Each cutting disc of a hand-pushed sheet slitter turns on its own fixed axle, held from one side only. Design that axle. Sizes are in mm from the outer face of the bearing's inner ring, counted inward.

- Bearing: double-row, 10 bore, from 0 to 14. The inner ring is 16.4 in outside diameter and must be clamped. The seals round it lie 0.3 lower and must not be touched.
- Spacer: 10.2 bore, from 14 to 16.55.
- Aluminium blade plate: from 16.55 to 29.05, with a reamed 10 hole. Beyond it is a pocket 22 in diameter.
- Outside the bearing, another part of the machine passes 5.7 from the ring's face.
- The disc's edge runs 0.1 from its partner's, so the axle may not shift or tilt. The edge load is about 200 N (estimate), in a plane 16 inward.
- Discs are changed on site, outdoors.
- 800 a year.

To hold a gap of 0.1, bearing, spacer and plate are clamped into one solid stack. The axle has a head at one end and an M10 thread for a thin nut at the other.

The journal is 9.99 and runs 26.5 deep, through the bearing and 10 into the plate, so one ground surface lines up both. It slides in by hand when a disc is changed. The edge load acts only 0.55 outside the plate, so it hardly bends the axle.

A relief, 7.7 in diameter and 3 wide, ends the journal. It reaches just past the plate, so the nut tightens on the plate and not on the end of the thread. The thread ends at 36, about 2 beyond a nut 5 high.

The head is 4 high and leaves 1.7 to the passing part. Its 17 hexagon covers the inner ring, and its corners pass over the lower seals. It is turned from hexagon bar of free-cutting steel and zinc plated, with the journal masked to keep its fit.

The model, in build123d:

```python
"""Disc axle. Its head lies on the bearing's inner ring at z = 0; the ground journal runs inward, along -z, through bearing and spacer into the blade plate."""

from build123d import *

bearing_bore = 10
axle_d, axle_journal, axle_length, axle_af, axle_head = bearing_bore - 0.01, 26.5, 36, 17, 4  # g6 in the bearing and the blade plate
axle_thread, axle_lead, axle_relief_d, axle_relief_w = 10, 1, 7.7, 3


def outline(*steps):
    """A face through corners (u, v) or (u, v, radius); a number between two is an arc, clockwise if positive."""
    corners = [step for step in steps if isinstance(step, tuple)]
    with BuildSketch() as sketch:
        with BuildLine():
            last, arc = corners[0], None
            for step in (*steps[1:], corners[0]):
                if not isinstance(step, tuple):
                    arc = step
                    continue
                if arc:
                    RadiusArc(last[:2], step[:2], arc)
                else:
                    Line(last[:2], step[:2])
                last, arc = step, None
        make_face()
        for corner in corners:
            if len(corner) == 3:
                fillet(sketch.vertices().sort_by_distance((*corner[:2], 0))[0], corner[2])
    return sketch.sketch


with BuildPart() as axle:
    with BuildSketch(Plane.XZ):
        journal, relief, thread, start = axle_d / 2, axle_relief_d / 2, axle_thread / 2, -axle_journal - axle_relief_w  # M10
        add(outline((0, 0), (journal, 0), (journal, -axle_journal), (relief, -axle_journal), (relief, start), (thread, start),
                    (thread, axle_lead - axle_length), (thread - axle_lead, -axle_length), (0, -axle_length)))
    revolve(axis=Axis.Z)
    with BuildSketch():
        RegularPolygon(axle_af / 2, 6, major_radius=False)
    extrude(amount=axle_head)

result = axle.part
```
